Between an air motor's shaft and its abrasive wheel sits this piece. Distances run toward the wheel from the front bearing's inner ring, which is 12.5 mm across and is clamped by this piece.
- Shaft: a ground 7.98 mm register to 5.1 mm, then an M8x1 male thread from 7.1 to 17 mm.
- Fixed ring around it: 20 mm bore, to 28 mm. Grinding dust must be kept from the bearing.
- Wheel: 75 to 76 mm, bore 9.53 mm, 1.6 mm thick, rear face at 54.2 mm. Clamping rings must reach a quarter of its diameter.
- Opposite flange: bears from 12.5 to 19.1 mm and is drawn up by an M6 screw.
- The user holds this piece with a 14 mm spanner from the side.
- It turns anticlockwise seen from the wheel, with 0.8 N m and 50 N sideways at the wheel, at 20,000 rpm.

The wheel must run true and stay tight, so I turn the arbor from heat-treated 42CrMo4 and bore an 8 H7 register for the shaft. The M8x1 thread behind it only pulls. Both threads are right-handed, and with this rotation the cut tightens them.

A 12 mm neck presses on the bearing's inner ring alone. At 20 mm it widens to a 19.5 mm head, which runs 8 mm deep in the fixed ring with 0.25 mm all round, a narrow way for dust. A 1.2 mm round eases the step.

The wheel seat is a ring from 12.5 to 19.1 mm, equal to the flange's; a quarter of 76 mm is 19.0 mm. The metal inside it is cut back 0.5 mm. The 9.45 mm spigot is 1.3 mm long, shorter than the wheel is thick, so the flange clamps the wheel.

The 14 mm flats lie from 36 to 48 mm, clear of the fixed ring.

The model, in CadQuery:

```python
"""Arbor. It clamps the front bearing's inner ring, and its head fills the lock ring's mouth against grit. Both threads tighten under the cutting load."""

from math import radians, tan
import cadquery as cq

EDGE = 0.3
FINE = 1
FLOOR_Z = 63
CYLINDER_L = 36
FRONT_BEARING = (8, 12.5, 22, 7)
REAR_T = 9
FRONT_WEB = 3.5
NOSE_THREAD = 8
REGISTER_L = 6
CYLINDER_Z = FLOOR_Z + REAR_T
FRONT_Z = CYLINDER_Z + CYLINDER_L
CLAMP_Z = FRONT_Z + FRONT_WEB + FRONT_BEARING[3]
WHEEL_Z = 172.7
ARBOR_D, NECK_D, NECK_L, NECK_ROUND, SPIGOT_D, SPIGOT_L = 19.5, 12, 20, 1.2, 9.45, 1.3
ARBOR_AF, ARBOR_FLAT_Z, ARBOR_FLAT_L, ARBOR_TAP, ARBOR_DRILL = 14, 36, 12, 13, 16  # for a 14 mm spanner
ARBOR_L = WHEEL_Z - CLAMP_Z
LAND_BORE, LAND_EDGE, ARBOR_RELIEF = 12.5, 0.2, 0.5  # arbor and flange bear on equal rings, over a quarter of the wheel across (ANSI B7.1)
SCREW_D = 6


def drill_point(d):
    return d / 2 / tan(radians(70))


def tapped(thread, drill, tap_depth, drill_depth, z=0, way=1):
    """A blind tapped hole, as a solid to cut."""
    steps = [(0, 0), (thread, 0), (thread, tap_depth), (drill, tap_depth), (drill, drill_depth), (0, drill_depth + drill_point(drill))]
    return (
        cq.Workplane("XZ")
        .polyline([(d / 2, z + way * depth) for d, depth in steps])
        .close()
        .revolve(360, (0, 0, 0), (0, 1, 0))
    )


arbor = (
    cq.Workplane("XZ")
    .lineTo(NECK_D / 2, 0)
    .lineTo(NECK_D / 2, NECK_L - NECK_ROUND)
    .tangentArcPoint((NECK_ROUND, NECK_ROUND))
    .lineTo(ARBOR_D / 2 - EDGE, NECK_L)
    .lineTo(ARBOR_D / 2, NECK_L + EDGE)
    .lineTo(ARBOR_D / 2, ARBOR_L - LAND_EDGE)
    .lineTo(ARBOR_D / 2 - LAND_EDGE, ARBOR_L)
    .lineTo(LAND_BORE / 2, ARBOR_L)
    .lineTo(LAND_BORE / 2, ARBOR_L - ARBOR_RELIEF)
    .lineTo(SPIGOT_D / 2, ARBOR_L - ARBOR_RELIEF)
    .lineTo(SPIGOT_D / 2, ARBOR_L + SPIGOT_L - EDGE)
    .lineTo(SPIGOT_D / 2 - EDGE, ARBOR_L + SPIGOT_L)
    .lineTo(0, ARBOR_L + SPIGOT_L)
    .close()
    .revolve(360, (0, 0, 0), (0, 1, 0))
)
arbor = arbor.cut(tapped(NOSE_THREAD, NOSE_THREAD - FINE, REGISTER_L + ARBOR_TAP, REGISTER_L + ARBOR_DRILL))
arbor = arbor.faces("<Z").edges(cq.selectors.RadiusNthSelector(0)).chamfer(EDGE)
arbor = arbor.cut(tapped(SCREW_D, SCREW_D - FINE, ARBOR_TAP, ARBOR_DRILL, ARBOR_L + SPIGOT_L, -1))

flats = (
    cq.Workplane("XY", origin=(0, 0, ARBOR_FLAT_Z))
    .polarArray(ARBOR_AF / 2, 0, 360, 2)
    .box(ARBOR_D, ARBOR_D, ARBOR_FLAT_L, centered=(False, True, False))
)
result = arbor.cut(flats)
```
